This shaft turns a valve from inside a pneumatic actuator: 60 Nm rated, 130 Nm if the valve sticks. Datum: valve face, Z up. It enters from below.

- Valve stem: 14 mm square, up to Z 14, flats at 0 or 45°.
- O-ring 24 x 2 in a 28 bore, below Z 5.
- Bush, bore 25.05, Z 5 to 10.
- Loose guide, bore 18.6, Z 21.1 to 29.8.
- Yoke, 15 thick, centred at Z 37.7, with a 16.2 hexagon hole. With the valve open, one flat faces 43° from X.
- Bearing, bore 16.1, Z 62.1 to 68.1, then an O-ring.
- Washer, top at Z 71.7, held by a 16 x 1 circlip.
- Switch box: end at Z 90.4, 14 mm across, flats of 10, a 4 x 4 slot along Y when open, M6 centre thread.

Both ends get wet. 10,000 a year.

Water at both ends and a lot of cutting point to 303 stainless, turned from cold-drawn bar, with the socket broached. Diameters step down upward, so bearings, guide and yoke pass over it from above: 24.93 mm at the foot, 18.4 at the waist, 15.93 at the neck, 14 at the head.

The socket is an eight-point one, two 14 mm squares at 45 degrees, so the stem fits either way. It is 16 deep and stays within the thick foot, with at least 3.1 mm of wall.

The waist's hexagon, 16.15 across flats, drives the yoke with no cross hole. Its flats run out just below the yoke, which therefore cannot drop. This is the weakest section: 5.3 × 130,000 / 16.15³ = 164 MPa in shear. Soft 303 yields in shear at about 140 MPa, so a shaft of it would start to twist for good at 111 Nm, short of the 130. The bar is therefore ordered cold drawn, with a yield of at least 350 MPa at the hexagon's depth. That is about 200 MPa in shear, or 200 × 16.15³ / 5.3 = 159 Nm. Drawing hardens the skin most, so the yield of each batch is measured on a test piece turned down to 16 mm. The stuck valve must still be tested.

A 27.7 mm collar carries the lower O-ring in a groove 24.7 across, which squeezes it by 17%.

CAD program (build123d, mm):

```python
"""Shaft, of 303 stainless bar, cold drawn to a yield of at least 350 MPa at the hexagon's depth."""

from math import radians, tan
from build123d import *

M6 = (6, 1, 5)
THREAD_CHAMFER, DRILL_POINT = 0.3, 140
LEAD_IN = 0.5
SMALL_LEAD_IN = 0.3
BODY_W = 70.4
THICK_SIDE = 37.7  # to the port face and to the valve face
AXIS_Z = THICK_SIDE
SPOTFACE_DEPTH = 0.4
SPOTFACE_Z = BODY_W - SPOTFACE_DEPTH
SEAT_BORE = 28
OPEN_ANGLE = 43  # 47 degrees to the other side when closed, where the valve needs most
YOKE_T = 15
HEXAGON = 16.2
HEXAGON_PLAY = 0.05
SHAFT_PROUD, HEAD_SLOT = 20, 4  # VDI/VDE 3845
SHAFT_TOP = BODY_W + SHAFT_PROUD
HEAD_D, HEAD_L, HEAD_EDGE, NECK_D = 14, 13, 0.7, 16
HEAD_FLATS, FLATS_L = 10, 13.5
HEAD_DEPTHS = (12, 14.5)
FOOT_D, SHAFT_BOTTOM, SHAFT_PLAY = 25, 0.5, 0.07  # foot and neck are the journals
COLLAR_D, COLLAR_TOP, COLLAR_ROOT_R = SEAT_BORE - 0.3, 4.7, 0.4  # carries the lower seal, clear of the body
WAIST_D, WAIST_ROOT_R, HEXAGON_ROOT_R = 18.4, 1, 0.76
HEXAGON_FROM, WAIST_TOP = AXIS_Z - YOKE_T / 2 - HEXAGON_ROOT_R, AXIS_Z + YOKE_T / 2
FOOT_GROOVE_D = 24.7
FOOT_GROOVE_W = 2.5
FOOT_GROOVE_Z = 1.4
SOCKET, SOCKET_TIPS, SOCKET_DEPTH = 14, 18.4, 16  # ISO 5211 eight-point socket for a 14 square
SOCKET_PILOT, CHIP_ROOM = 15, 1.5
WASHER_T = 1.2
THRUST_RING_T = 0.5  # under the washer: bears the air's 350 N on the shaft at 2 MPa, and closes the gland
WASHER_Z = SPOTFACE_Z + THRUST_RING_T
CLIP_T, CLIP_GROOVE_D, CLIP_GROOVE_W = 1, 15.2, 1.1  # DIN 471, 16 x 1
CLIP_Z = WASHER_Z + WASHER_T
GUIDE_H = 8.7
END_PLAY = 0.4
GUIDE_Z = YOKE_T / 2 + END_PLAY  # from the bore's axis
FOOT_TOP = AXIS_Z - GUIDE_Z - GUIDE_H - END_PLAY
DOWN = (Align.CENTER, Align.CENTER, Align.MAX)


def slope(angle):
    return tan(radians(angle))


def rounded_outline(corners):
    """A face from corners (x, y, radius)."""
    with BuildSketch() as outline:
        Polygon(*[corner[:2] for corner in corners], align=None)
        for x, y, radius in corners:
            if radius:
                fillet(outline.vertices().sort_by_distance((x, y, 0))[0], radius)
    return outline.sketch


def turned(profile):
    """A solid of revolution about z from points (radius, z) or (radius, z, fillet)."""
    half = rounded_outline([(*point, 0)[:3] for point in profile])
    with BuildPart() as solid:
        revolve(Plane.XZ * half, Axis.Z)
    return solid.part


def tapped_hole(thread, depths, point=DRILL_POINT):
    """A blind tapped hole with its chamfer, going down from z = 0."""
    (major, _, drill), (tapped, drilled) = thread, depths
    tip = drill / 2 / slope(point / 2) if point < 180 else 0
    return turned([(0, 0), (major / 2 + THREAD_CHAMFER, 0), (major / 2, -THREAD_CHAMFER), (major / 2, -tapped),
                   (drill / 2, -tapped), (drill / 2, -drilled), (0, -drilled - tip)])


def countersink(diameter, size=LEAD_IN, depth=1):
    """The 45 degree mouth of a hole, going down from z = 0."""
    mouth = diameter / 2 + size
    return turned([(0, depth), (mouth + depth, depth), (mouth - size - depth, -size - depth), (0, -size - depth)])


def socket_outline():
    """Two squares, with their corners cut back."""
    with BuildSketch() as drive:
        for turn in (0, 45):
            with BuildSketch(mode=Mode.PRIVATE) as square:
                Rectangle(SOCKET, SOCKET, rotation=turn)
                Rectangle(SOCKET_TIPS, SOCKET_TIPS, rotation=turn + 45, mode=Mode.INTERSECT)
            add(square.sketch)
    return drive.sketch


def shaft_profile():
    """The shaft's outside without its grooves, from the valve end up: (radius, z, fillet)."""
    collar, foot, waist, neck, head = COLLAR_D / 2, (FOOT_D - SHAFT_PLAY) / 2, WAIST_D / 2, (NECK_D - SHAFT_PLAY) / 2, HEAD_D / 2
    return [(collar - SMALL_LEAD_IN, SHAFT_BOTTOM, 0), (collar, SHAFT_BOTTOM + SMALL_LEAD_IN, 0),
            (collar, COLLAR_TOP - SMALL_LEAD_IN, 0), (collar - SMALL_LEAD_IN, COLLAR_TOP, 0),
            (foot, COLLAR_TOP, COLLAR_ROOT_R), (foot, FOOT_TOP - LEAD_IN, 0), (foot - LEAD_IN, FOOT_TOP, 0),
            (waist, FOOT_TOP, WAIST_ROOT_R), (waist, WAIST_TOP, 0), (neck, WAIST_TOP + (waist - neck), 0),
            (neck, SHAFT_TOP - HEAD_L - (neck - head), 0), (head, SHAFT_TOP - HEAD_L, 0),
            (head, SHAFT_TOP - HEAD_EDGE, 0), (head - HEAD_EDGE, SHAFT_TOP, 0)]


socket = socket_outline()
pilot, pilot_top = SOCKET_PILOT / 2, SHAFT_BOTTOM + SOCKET_DEPTH + CHIP_ROOM
with BuildPart() as shaft:
    add(turned([(0, SHAFT_BOTTOM), *shaft_profile(), (0, SHAFT_TOP)]))
    # grooves for the lower O-ring and the circlip
    for z, width, root in ((FOOT_GROOVE_Z, FOOT_GROOVE_W, FOOT_GROOVE_D), (CLIP_Z + CLIP_T - CLIP_GROOVE_W, CLIP_GROOVE_W, CLIP_GROOVE_D)):
        with BuildSketch(Plane.XY.offset(z)):
            Circle(FOOT_D)
            Circle(root / 2, mode=Mode.SUBTRACT)
        extrude(amount=width, mode=Mode.SUBTRACT)
    # valve socket, with room for the broach's chips
    add(turned([(0, 0), (pilot, 0), (pilot, pilot_top), (0, pilot_top + pilot / slope(DRILL_POINT / 2))]), mode=Mode.SUBTRACT)
    extrude(socket, SHAFT_BOTTOM + SOCKET_DEPTH, dir=(0, 0, 1), mode=Mode.SUBTRACT)
    add(Pos(Z=SHAFT_BOTTOM) * Rot(X=180) * countersink(SOCKET_PILOT, 2 * LEAD_IN), mode=Mode.SUBTRACT)
    # hexagon for the yoke, which stops where the flats run out
    for turn in range(0, 180, 60):
        with BuildSketch(Plane.XZ.rotated((0, 0, OPEN_ANGLE + turn))), Locations((0, HEXAGON_FROM + YOKE_T)):
            with GridLocations(HEXAGON - HEXAGON_PLAY + WAIST_D, 0, 2, 1):
                RectangleRounded(WAIST_D, 2 * YOKE_T, HEXAGON_ROOT_R)
        extrude(amount=WAIST_D, both=True, mode=Mode.SUBTRACT)
    # head: flats, slot and centre thread
    with Locations((0, 0, SHAFT_TOP)):
        with GridLocations(HEAD_FLATS + NECK_D, 0, 2, 1):
            Box(NECK_D, NECK_D, FLATS_L, align=DOWN, mode=Mode.SUBTRACT)
        Box(HEAD_SLOT, NECK_D, HEAD_SLOT, align=DOWN, mode=Mode.SUBTRACT)
        add(tapped_hole(M6, HEAD_DEPTHS), mode=Mode.SUBTRACT)

result = shaft.part
```
